Datum: cabinet's top edge, z = 0; x from the centre, y back from the front posts.

- Closes a drink dispenser's cabinet and carries its cold table; 190 N from the bowl.
- Cabinet: 266 wide, rear at y 349; front posts from x ±112 outward, with a recess between them back to y 50. Shelf at z −16, 4.2 mm screws at (±119, 100 and 315).
- Steel skin bonded on top: underside z 3 in the gutter, 33.4 on the rim. It is 0.6 mm thick and laps the sides and rear down to z 11, outside at x ±134.7 and y 350.7.
- Foam block: x ±97, y 66 to 304, bottom z −13.
- Spinning magnets, 45 across, at (±63.5, 202), top z 7; skin above them at 10.4.
- Tubes, 6 mm, at (−84, 243 and 261.5); 10 mm pocket at (74, 89).
- Bowl's peg: 8 mm, 10° taper, at (69, 6.5), z 11 to 5.
- 2.9 mm screws: retainers (±63.5, 342); latch (90 and 101, 21), seat z −5. Latch tab, x 29 to 38, z −27 to −9.5, stops at y 6.
- Hose, 7 mm bore, at (107, 48), from z −19.
- Condensation above, mains wiring below.
- 4,000 yearly.

One moulding can replace a tray, two magnet covers, a drain fitting and several brackets. It is injection moulded in flame-retardant ABS because mains wiring lies beneath, with walls of about 3 mm and mostly 0.5 to 1° of draft.

A basin holds the foam, and its 3 mm floor rests on the shelf. Over each magnet rises a closed tower, 49 mm inside, with a 2 mm roof. That leaves 2 mm round the magnet and 1.4 mm above it, and keeps condensate off the drives.

The outer lip drops 3 mm over the cabinet with 0.5 mm of play at each side, so water runs off outside. A raised sill at z 9.5 closes the gutter in front. The drain is a moulded spigot whose bore narrows from 5.5 mm at the top to 4.9 mm at the outlet, about 8.2 mm outside where the hose begins, so the hose stretches to grip it.

The hollow front nose takes the bowl's peg in a tapered hole. Before the deck's front edge, y 12, the upper mould half forms its outside, which widens downward by 1°. Behind that edge it stands under the floor, and the same draft would be an undercut of 0.1 mm for the lower half; there, from z 0 to −6, it narrows downward by 1° instead. This back covers the front's draft, so below the lip it stands 0.1 to 0.2 mm proud at each side. Bosses receive the shelf and latch screws, and a rib stops the latch's tab.

CAD program (CadQuery, mm):

```python
"""Deck."""

import math

import cadquery as cq

HALF, DEPTH = 133, 349
SHELF_Z = 345
DECK_Z = 361
BOWL_Z = 372
POST_X = 112
PILOT = 3.3
SMALL_PILOT = 2.3
SMALL_CLEAR = 3.4
DECK_WALL, OVERHANG, LIP, BAND, RIM = 3, 1.8, 3, 11, 34
DECK_X, DECK_REAR, DECK_FRONT, DECK_R = HALF + OVERHANG, DEPTH + OVERHANG, 12, 5
TROUGH_X = 125.5
TROUGH_R = 14
TRIM = 0.6
TRIM_X, TRIM_FRONT = DECK_X - 0.1, 2.2
NOSE_X, NOSE_DROP, SILL = (55, 83), 6, 9.5
BASIN_X, BASIN_Y, BASIN_R, KERB = 97, (66, 304), 14, 7
BASIN_FLOOR, TABLE_TOP = SHELF_Z - DECK_Z + DECK_WALL, BOWL_Z - DECK_Z
TOWER_D, TOWER_TOP = 54, TABLE_TOP - TRIM  # over each drive magnet
RETAINER_Y = 342
DRAIN = (107, 48)
DRAIN_D = 5.5
SPIGOT_L = 32
COIL_RUN = [(-56, 288), (84, 288), (84, 243), (18, 243), (18, 84), (-80, 84), (-80, 150), (-18, 150), (-18, 243)]
TAIL_X = -84
TAIL_Y = COIL_RUN[-1][1]
BULB = (74, 89)
POCKET_D = 10
ACCUMULATOR_D = 35
CAPILLARY_R = ACCUMULATOR_D / 2 + 1
PEG = (sum(NOSE_X) / 2, 6.5)
PEG_D = 8
STIR_X, STIR_Y = 63.5, 202
LATCH_X = (29, 42, 107)
LATCH_ROOT = 84
TAB_Z = 334
LATCH_SEAT = 356
STOP_X = (32, 35)
STOP_Y = (6, 40)
SIDES = (-1, 1)
STIRRERS = [(s * STIR_X, STIR_Y) for s in SIDES]
TAILS = [(TAIL_X, TAIL_Y + CAPILLARY_R), (TAIL_X, TAIL_Y)]
DECK_SCREWS = [(s * 119, y) for s in SIDES for y in (100, 315)]
RETAINER_SCREWS = [(s * STIR_X, RETAINER_Y) for s in SIDES]
LATCH_SCREWS = [(x, DECK_FRONT + 9) for x in (LATCH_ROOT + 6, LATCH_X[2] - 6)]


def block(x, y, z, radius=0, draft=0, grow=0):
    """A rounded rectangle at z[0] that narrows by draft toward z[1]; a single x is a half width."""
    x = x if isinstance(x, tuple) else (-x, x)
    plan = cq.Sketch().rect(abs(x[1] - x[0]) + 2 * grow, abs(y[1] - y[0]) + 2 * grow)
    if radius:
        plan = plan.vertices().fillet(radius + grow)
    body = cq.Workplane("XY").placeSketch(plan).extrude(abs(z[1] - z[0]), taper=draft)
    if z[1] < z[0]:
        body = body.rotate((0, 0, 0), (1, 0, 0), 180)
    return body.translate((sum(x) / 2, sum(y) / 2, z[0]))


def tub(x, y, z, radius, draft, edge, grow=0):
    """A block whose edge at z[1] is rounded."""
    end = ">Z" if z[1] > z[0] else "<Z"
    return block(x, y, z, radius, draft, grow).faces(end).edges().fillet(edge)


def posts(places, d, z, draft=0):
    """Round bosses or holes, d across at z[0], that narrow by draft toward z[1]."""
    high = abs(z[1] - z[0])
    base = cq.Vector(0, 0, z[0])
    axis = cq.Vector(0, 0, 1 if z[1] > z[0] else -1)
    if draft:
        post = cq.Solid.makeCone(d / 2, d / 2 - high * math.tan(math.radians(draft)), high, base, axis)
    else:
        post = cq.Solid.makeCylinder(d / 2, high, base, axis)
    return cq.Workplane("XY").pushPoints(places).eachpoint(lambda loc: post.moved(loc))


def deck_plan(z, inset, draft):
    """The deck's outline: set back in front between two ears that cap the posts."""
    plan = block(DECK_X, (DECK_FRONT, DECK_REAR), z, DECK_R, draft, -inset)
    for s in SIDES:
        ear = block((s * (POST_X - 3.5), s * DECK_X), (-OVERHANG, 40), z, max(2.5, inset + 1), draft, -inset)
        plan = plan.union(ear)
    return plan


rebate = block(DECK_X + 1, (TRIM_FRONT, DECK_REAR + 1), (RIM, BAND), draft=0.5).cut(
    block(TRIM_X, (-20, DECK_REAR - 0.1), (BAND, RIM - 3), DECK_R, 0.5, -TRIM - 0.35)
)

# behind the latch's tab
stop = block(STOP_X, STOP_Y, (0, TAB_Z + 3 - DECK_Z), draft=0.5).faces("<Z").edges(">Y").chamfer(22)

part = (
    deck_plan((-LIP, RIM), 0, 0.5)
    .cut(deck_plan((RIM, DECK_WALL), DECK_WALL + 0.5, 0.5))
    .cut(rebate)
    .cut(tub(TROUGH_X, (-50, 60), (RIM, SILL), 20, 0.5, TROUGH_R - 1))
    .cut(deck_plan((-LIP, 0), OVERHANG - 0.5, 0))
    .union(stop)
)

# Nose that guards the latch and takes the bowl's peg
# Its back, under the floor, narrows downward for the lower mould half; 0.2 mm larger, it covers the front's draft
nose_back = block(NOSE_X, (-1, DECK_FRONT + 3), (0, -NOSE_DROP), 4, 1, 0.2).intersect(
    block(HALF, (DECK_FRONT, DECK_FRONT + 9), (-NOSE_DROP - 1, 1))
)
part = (
    part.union(block(NOSE_X, (-1, DECK_FRONT + 3), (-NOSE_DROP, SILL), 4, 1))
    .union(nose_back)
    .cut(block(NOSE_X, (-1, DECK_FRONT + 3), (-NOSE_DROP, SILL - DECK_WALL), 4, 1, -2.5))
    .cut(posts([PEG], PEG_D + 0.5, (TABLE_TOP, SILL - DECK_WALL), 10))
)

# Basin for the evaporator, with a closed tower over each drive magnet
part = (
    part.union(block(BASIN_X, BASIN_Y, (0, BASIN_FLOOR - DECK_WALL), BASIN_R, 1, DECK_WALL))
    .union(block(BASIN_X, BASIN_Y, (DECK_WALL, KERB), BASIN_R, 1, DECK_WALL))
    .cut(block(BASIN_X, BASIN_Y, (KERB, BASIN_FLOOR), BASIN_R, 1))
    .union(posts(STIRRERS, TOWER_D, (TOWER_TOP, BASIN_FLOOR), -1))
    .cut(posts(STIRRERS, TOWER_D - 5, (TOWER_TOP - 2, BASIN_FLOOR - DECK_WALL), -1))
    .cut(posts(TAILS + [BULB], POCKET_D + 2, (BASIN_FLOOR, BASIN_FLOOR - DECK_WALL)))
)

# Screw bosses and the condensate spigot
part = (
    part.union(posts(DECK_SCREWS, 9, (0, SHELF_Z - DECK_Z), 1))
    .cut(posts(DECK_SCREWS, PILOT, (SHELF_Z - DECK_Z, 0), 0.5))
    .union(posts(LATCH_SCREWS, 7, (0, LATCH_SEAT - DECK_Z), 1))
    .cut(posts(LATCH_SCREWS, SMALL_PILOT, (1.5, LATCH_SEAT - DECK_Z)))
    .union(posts(RETAINER_SCREWS, 14, (DECK_WALL, RIM - TRIM), 0.5))
    .cut(posts(RETAINER_SCREWS, 10, (0, RIM - TRIM - DECK_WALL), 0.5))
    .cut(posts(RETAINER_SCREWS, SMALL_CLEAR, (0, RIM)))
    .union(posts([DRAIN], DRAIN_D + 3, (0, -SPIGOT_L), 0.5))
    .cut(posts([DRAIN], DRAIN_D, (DECK_WALL, -SPIGOT_L), 0.5))
)

result = part
```
